On a bench tester that makes some 200 pulls a day, a steel Tr12x3 screw draws a carriage through this part, with 500 N in use and 1,500 N at a stall, in the direction that pulls it off the carriage's end face. That face has an 18 mm bore, 14 mm deep, around the screw, four M4 threads at 45 degrees on a 27 mm circle, and a 6 mm grease hole that enters the bore from below, 8 mm behind the face; yearly greasing through it must reach the screw. At the end of travel 12 mm remain ahead of the face, rubber stops begin 20.5 mm to either side of the axis, and the base lies 22 mm below it. Plan for 300 a year.

Brass runs well on greased steel and wears before the screw does, and this is the cheaper of the two to change. Pilot, seat face and thread are turned in one chucking, so the nut sits square to the screw.

Of its 18 mm, 16 mm carry full thread. That gives 16 / 3 × π × 10.5 × 1.5 = 264 mm² of flank, or 1.9 MPa at 500 N and 5.7 MPa at a stall. Wear over the years is still to be tested.

A 4 mm long pilot of 17.96 mm centres the nut. Beyond it the body drops to 16 mm, which leaves a 1 mm gap all round, just where the grease enters. The tip ends 1 mm short of the bore's floor, so the grease flows over it to the screw.

The pull hangs on four M4 screws, 375 N each at a stall. The 36 mm flange is 5 mm thick; with 4 mm screw heads it uses 9 of the 12 mm.

The model, in FreeCAD:

```python
"""Lead nut. Along z from the flange's seat. Grease from the nipple passes round its slim body and over its tip to the screw."""

import math
import FreeCAD as App
import Part
from FreeCAD import Vector

CLEAR = {3: 3.4, 4: 4.5, 5: 5.5, 6: 6.6, 8: 9}  # ISO 273 medium
EDGE = 0.3
RUN = 0.04  # running clearance, taken off the shaft
CLAMP_X = 312
TRAVEL = (-5, 40)
CARRIAGE_L = 94
BUFFER_L = 12
THRUST_FACE = CLAMP_X + TRAVEL[0] - CARRIAGE_L / 2 - BUFFER_L
LEAD_D = 12
LEAD = 3
LEAD_FLANK = 15
LEAD_FROM = 89
NUT_BORE, NUT_MAJOR, NUT_D, NUT_L = 9, 12.5, 18, 18
NUT_MOUTH, NUT_ENTRY = 13, 1  # the countersinks that trim the thread's ends
NUT_FLANGE_D, NUT_FLANGE_T, NUT_PCD = 36, 5, 27
NUT_X = CLAMP_X + CARRIAGE_L / 2
NUT_PILOT_L, NUT_BODY_D = 4, 16


def corners(a, b):
    return [(i * a / 2, j * b / 2) for i in (-1, 1) for j in (-1, 1)]


def on_circle(d):
    """Four places at 45 degrees."""
    return corners(d / math.sqrt(2), d / math.sqrt(2))


def outline(points):
    """A closed polygon of (x, z) on the XZ plane."""
    return Part.makePolygon([Vector(x, 0, z) for x, z in points + points[:1]])


def turned(points):
    """A profile of (diameter, z), revolved about z."""
    profile = Part.Face(outline([(-d / 2, z) for d, z in points]))  # on -x, so that the seam is clear of the groove's joints
    return profile.revolve(Vector(0, 0, 0), Vector(0, 0, 1), 360)


def lead_gap(d, widens, play):
    """The width of a trapezoidal groove at a diameter; it widens outward (1) or inward (-1)."""
    return LEAD / 2 + play + widens * (d - LEAD_D + LEAD / 2) * math.tan(math.radians(LEAD_FLANK))


def lead_groove(shape, inner, outer, widens, play, first, turns):
    """Cuts a right-hand trapezoidal groove between two diameters."""
    half = [(d / 2, lead_gap(d, widens, play) / 2) for d in (inner, outer)]
    section = outline([(r, -w) for r, w in half] + half[::-1])
    helix = Part.makeLongHelix(LEAD, turns * LEAD, (LEAD_D - LEAD / 2) / 2, 0)
    groove = Part.Wire(helix.Edges).makePipeShell([section], True, True)
    return shape.cut(groove.translated(Vector(0, 0, first)))


NUT_PHASE = THRUST_FACE + LEAD_FROM + LEAD / 2 - NUT_X  # where a crest of the screw lies in the nut

tip, pilot = NUT_FLANGE_T - NUT_L, NUT_D - RUN
nut = turned([(NUT_MOUTH, tip), (NUT_BODY_D, tip), (NUT_BODY_D, -NUT_PILOT_L - 1), (pilot, -NUT_PILOT_L), (pilot, 0),
              (NUT_FLANGE_D - 2 * EDGE, 0), (NUT_FLANGE_D, EDGE), (NUT_FLANGE_D, NUT_FLANGE_T - EDGE), (NUT_FLANGE_D - 2 * EDGE, NUT_FLANGE_T),
              (NUT_MOUTH, NUT_FLANGE_T), (NUT_BORE, NUT_FLANGE_T - NUT_ENTRY), (NUT_BORE, tip + NUT_ENTRY)])
nut = nut.cut([Part.makeCylinder(CLEAR[4] / 2, NUT_FLANGE_T, Vector(x, y, 0)) for x, y in on_circle(NUT_PCD)])
nut = lead_groove(nut, NUT_BORE - 0.5, NUT_MAJOR, -1, 0, NUT_PHASE, math.ceil((NUT_FLANGE_T - NUT_PHASE) / LEAD) + 1)

result = nut
Part.show(result)
```
